Please design the piece that joins a deck screw, a top beam and a suspension buffer on one vertical axis. Heights are from the underside of the cart's deck.

The beam is a 40 × 40 × 3 steel tube, from 0 to -40, with a 20.2 mm hole through its top and bottom walls. From above comes an M8 countersunk screw that reaches 15 mm below the deck. From below comes the buffer's M10 stud, 28 mm long, with a lock nut 5 mm thick. The buffer's top face is set at about -68 and must be adjustable by a few millimetres up and down. A blow from a sill sends 3.5 kN up through the buffer. The deck must rest on the beam and not on this piece. Indoor use; 120 a year.

One bar does both jobs: it is nut for the deck and anchor for the buffer. It is 20 mm bright S235, turned to 58 mm and welded into both walls of the tube, so the 3.5 kN enter the beam at two levels.

Set 0.5 mm below the deck, and with its upper weld ground flush with the tube, it leaves the deck resting on the beam. Its lower end then stands at -58.5, which leaves 9.5 mm above the buffer: 5 for the lock nut and 4.5 for adjustment.

The top thread is M8, 18 mm deep, for the 14.5 mm of screw that arrive. The lower one is M10, 24 mm deep, so the stud can go in by all of its 23 mm beyond the nut. The two core holes leave almost 8 mm of solid steel between them. Round the M10 thread the section is 236 mm², so the blow gives 15 MPa. Both ends have a 0.5 mm chamfer.

CAD program (CadQuery, mm):

```python
"""Buffer boss. Its top end is at z = 0, which is 0.5 mm below the underside of the deck."""

import cadquery as cq

PITCH = {3: 0.5, 4: 0.7, 5: 0.8, 6: 1, 8: 1.25, 10: 1.5}
CORE = {3: 2.5, 4: 3.3, 5: 4.2, 6: 5, 8: 6.8, 10: 8.5}
LEAD_IN = 0.5
BOSS_D = 20
BOSS_THREAD = 18
BUFFER_BOSS_L = 58
BUFFER_THREAD = 24


def tapped(body, face, d, depth):
    """Blind tapped hole in the middle of an end face, drilled three pitches deeper."""
    body = body.faces(face).workplane(origin=(0, 0, 0)).hole(d, depth)
    return body.faces(face).workplane(origin=(0, 0, 0)).hole(CORE[d], depth + 3 * PITCH[d])


boss = (
    cq.Workplane("XY")
    .circle(BOSS_D / 2)
    .extrude(-BUFFER_BOSS_L)
    .edges("%CIRCLE")
    .chamfer(LEAD_IN)
)
boss = tapped(boss, ">Z", 8, BOSS_THREAD)
boss = tapped(boss, "<Z", 10, BUFFER_THREAD)

result = boss
```
